The coil of a balance's weighing cell moves in a ring-shaped magnetic gap. Please design the outer part of that magnet: it holds the magnet, returns its flux and fixes the unit to the cell.

Heights are from the cell block's underside, on the coil's axis.
- Block: a 62 mm bore, open from below, and four M3 threads on a 70 mm circle, 30 degrees above and below the cross axis.
- Ring magnet, 45 mm across, from height 0 to 12; on it a pole plate 45 mm across, up to 18.
- A centring pin, 9.96 mm, comes up from below through your part, the magnet and the plate.
- Coil: 53 mm outside, moving 0.25 mm up and down. Its 10 mm high winding, 50 mm in mean diameter, needs 0.5 T.
- The chassis leaves an 82 mm hole round the unit.

4,000 a year, for dry indoor use.

The flux needs soft steel, and free-cutting 11SMnPb30 turns quickly; nickel plating keeps rust out of the gap. Register, gap bore, magnet seat and pin hole are cut in one chucking, so the gap is concentric.

The bore is 54 mm, which leaves the coil 0.5 mm all round. The outside is 61.94 mm, a close fit in the block. Between them stands a wall 4 mm thick. The winding's flux, 0.5 T x π x 50 x 10 mm, spread over the wall's 723 mm², gives 1.1 T: below saturation, with something left for leakage.

The wall ends at height 18, level with the pole plate.

Below the block a 5 mm floor widens to a 77 mm flange, which gives the screw heads a full seat on their 70 mm circle and stays 2.5 mm inside the chassis's hole. The 10 mm centre hole takes the pin.

The part in CadQuery (millimetres):

```python
"""Magnet pot."""

import math
import cadquery as cq

M3_CLEAR = 3.4
POT_D, POT_BORE, POT_H, POT_FLANGE, POT_FLOOR, POT_PCD, POT_PLAY = 62, 54, 18, 77, 5, 70, 0.06
POT_SCREWS = [(POT_PCD / 2 * math.cos(a), POT_PCD / 2 * math.sin(a)) for a in map(math.radians, (30, 150, 210, 330))]
CORE_D = 10

r, core = (POT_D - POT_PLAY) / 2, CORE_D / 2
pot = (
    cq.Workplane("XZ")
    .polyline([(core, -POT_FLOOR), (POT_FLANGE / 2, -POT_FLOOR), (POT_FLANGE / 2, 0), (r, 0), (r, POT_H - 0.5), (r - 0.5, POT_H), (POT_BORE / 2, POT_H),
               (POT_BORE / 2, 0), (core, 0)])
    .close()
    .revolve(360, (0, 0, 0), (0, 1, 0))
)
screws = (
    cq.Workplane("XY", origin=(0, 0, -POT_FLOOR))
    .pushPoints(POT_SCREWS)
    .circle(M3_CLEAR / 2)
    .extrude(POT_FLOOR)
)

result = pot.cut(screws)
```
